The filter basket of a pool cleaner hangs from a swinging handle, and this part is the hinge pin at each leg: two a basket, 80,000 a year.

Start from the leg's outer face and measure inward. The leg is polypropylene, 8 mm thick and 18 mm wide. It has a pocket 4.5 mm deep and 13 mm wide, with a round lower end about the pivot; the pocket runs 36.3 mm up the leg from the pivot's centre. A 4.5 mm hole goes on through the leg. After 0.3 mm of air comes the basket's rim, also polypropylene, with a 4.8 mm hole; at the thinner end it is 4.1 mm thick. Nothing may stick out inside the rim or beyond the leg's face.

The leg is too stiff to spring over the rim, so the pin goes in last, from outside. A full wet basket, jerked upward, puts 50 N across each pin. The handle swings 90° each way by hand, in chlorinated water. It is never taken apart.

Never being taken apart, the pin can be welded to the leg, so it is polypropylene too. A plate and a pin in one moulding do the job.

The pin is 4.5 mm across at the plate and narrows for draft to 4.34 mm near its tip, which leaves about 0.4 mm of play in the rim. It ends 12.4 mm from the leg's face, flush with the inside of the thinner rim, and its tip is tapered to find the hole. The load acts about 2.35 mm beyond the leg, where the pin is still 4.43 mm across: 50 × 2.35 / 8.5 mm³ gives 14 MPa of bending.

The plate is 3.3 mm thick and sits 1.2 mm below the leg's face. It runs about 35 mm up the leg, which gives the weld area and keeps the pin square. Its upper end stops 1.1 mm short of the pocket. The mould is gated there, and the gate's stub must not hold the plate off its seat.

The plate is welded by ultrasound, and flat polypropylene on flat polypropylene welds poorly. So the underside has a ridge to melt: 0.5 mm high, 1 mm wide at its root, running all round 1.5 mm in from the edge. Its 24 mm³ spread over the 480 mm² of the underside make a film of only 0.05 mm, so the plate still comes down to its seat.

CAD program (build123d, mm):

```python
"""Handle pivot."""

from functools import cache
from math import acos, cos, degrees, radians, tan
from build123d import *

DRAFT = 1
PLAY = 0.3  # the air between the leg and the rim
GATE_ROOM = 0.8  # an edge that is gated stands back so far from its neighbour, for the vestige
COLLAR_T = 4.1
PIVOT_Z = 9.3
PIVOT_D = 4.5
BAIL_T = 8


def slope(angle):
    return tan(radians(angle))


def outline(corners, inset=0, z=0, plane=Plane.XY):
    """A closed sketch through corners (u, v, radius), drawn in by inset (one value, or one for each side)."""
    points, count = [Vector(c[0], c[1], z) for c in corners], len(corners)
    hand = 1 if sum(a.cross(b).Z for a, b in zip(points, points[1:] + points[:1])) > 0 else -1
    insets = inset if isinstance(inset, (list, tuple)) else [inset] * count
    ways = [(points[(k + 1) % count] - points[k]).normalized() for k in range(count)]
    edges, ends = [], []
    for k, corner in enumerate(corners):
        before, after = ways[k - 1], ways[k]
        turn = before.cross(after).Z
        point = points[k] + (after * insets[k - 1] - before * insets[k]) * (hand / turn)
        radius = corner[2] if len(corner) > 2 else 0
        if radius:
            radius = max(radius - (insets[k - 1] + insets[k]) / 2 * (hand if turn > 0 else -hand), 0.2)
        half = acos(before.dot(after)) / 2
        middle = point + (after - before).normalized() * (radius / cos(half) - radius)
        ends.append((point - before * radius * tan(half), middle if radius else None, point + after * radius * tan(half)))
    for k, (start, middle, end) in enumerate(ends):
        if middle is not None:
            edges.append(Edge.make_three_point_arc(start, middle, end))
        edges.append(Edge.make_line(end, ends[(k + 1) % count][0]))
    return plane * Wire(edges)


def between(low, high):
    """The face that joins an edge of one sketch to its twin in the next: flat or conical where it can be."""
    a, b, c, d = low @ 0, low @ 1, high @ 1, high @ 0
    if low.geom_type == GeomType.LINE and abs((b - a).cross(d - a).normalized().dot(c - a)) < 1e-7:
        return Face(Wire.make_polygon([a, b, c, d]))
    if low.geom_type == GeomType.CIRCLE:
        axis, angle = Axis(low.arc_center, (a - low.arc_center).cross(low % 0)), degrees(low.length / low.radius)
        coaxial = (high.arc_center - low.arc_center).cross(axis.direction).length < 1e-7
        if coaxial and abs(degrees(high.length / high.radius) - angle) < 1e-7 and (low % 0).cross(high % 0).length < 1e-7:
            return Face.revolve(Edge.make_line(a, d), angle, axis)
    return Face.make_surface_from_curves(low, high)


def ruled(*sketches):
    """A loft that runs straight from sketch to sketch."""
    edges = [sketch.edges() for sketch in sketches]
    if len(edges[0]) == 1:
        return Solid.make_loft(list(sketches), ruled=True)
    sides = [between(*pair) for low, high in zip(edges, edges[1:]) for pair in zip(low, high)]
    return Solid(Shell([Face(sketches[0]), *sides, Face(sketches[-1])]))


def pad(corners, z0, z1, draft=DRAFT, inset=0, plane=Plane.XY):
    """A sketch extruded from z0 to z1, narrowing by the draft."""
    return ruled(outline(corners, inset, z0, plane), outline(corners, inset + abs(z1 - z0) * slope(draft), z1, plane))


def spun(profile, u=0, v=0, plane=Plane.XY):
    """A profile of (radius, height), with a third size where the corner is rounded, revolved about the plane's normal through (u, v)."""
    plain = all(len(corner) == 2 for corner in profile)
    sketch = Face(Wire.make_polygon([(r, 0, z) for r, z in profile]) if plain else outline(profile, plane=Plane.XZ))
    return plane * (Pos(u, v) * Solid.revolve(sketch, 360, Axis.Z))


BAIL_PLATE = 36  # how far a pivot's plate runs up the leg
RIDGE_H, RIDGE_W, RIDGE_IN = 0.5, 1, 1.5  # the ridge that melts in the weld: its height, its width at the root, and how far in from the plate's edge
RIDGE_LEAN = 42  # of its sides, which leaves its tip 0.1 wide


def pivot_plate(grow, short=0):
    half, end = 6.2 + grow, PIVOT_Z + BAIL_PLATE + grow - short
    return [(-half, PIVOT_Z - half, half - 0.1), (half, PIVOT_Z - half, half - 0.1), (half, end), (-half, end)]


@cache
def make_handle_pivot():
    """Its pin goes through the leg and turns in the rim; z = 0 is the leg's outer face, z points outward, and y runs up the leg, with the pin's axis at PIVOT_Z."""
    r, end = PIVOT_D / 2, -BAIL_T - PLAY - COLLAR_T
    plate = pivot_plate(0, GATE_ROOM)
    with BuildPart() as pivot:
        add(pad(plate, -4.5, -4.5 - RIDGE_H, RIDGE_LEAN, RIDGE_IN))
        add(pad(plate, -4.5, -4.5 - RIDGE_H, -RIDGE_LEAN, RIDGE_IN + RIDGE_W), mode=Mode.SUBTRACT)  # leaves the ridge
        add(pad(plate, -4.5, -1.2))
        add(spun([(0, -4.5), (r, -4.5), (r - 0.08, end + 0.4), (r - 0.5, end), (0, end)], 0, PIVOT_Z))
    return pivot.part


result = make_handle_pivot()
```
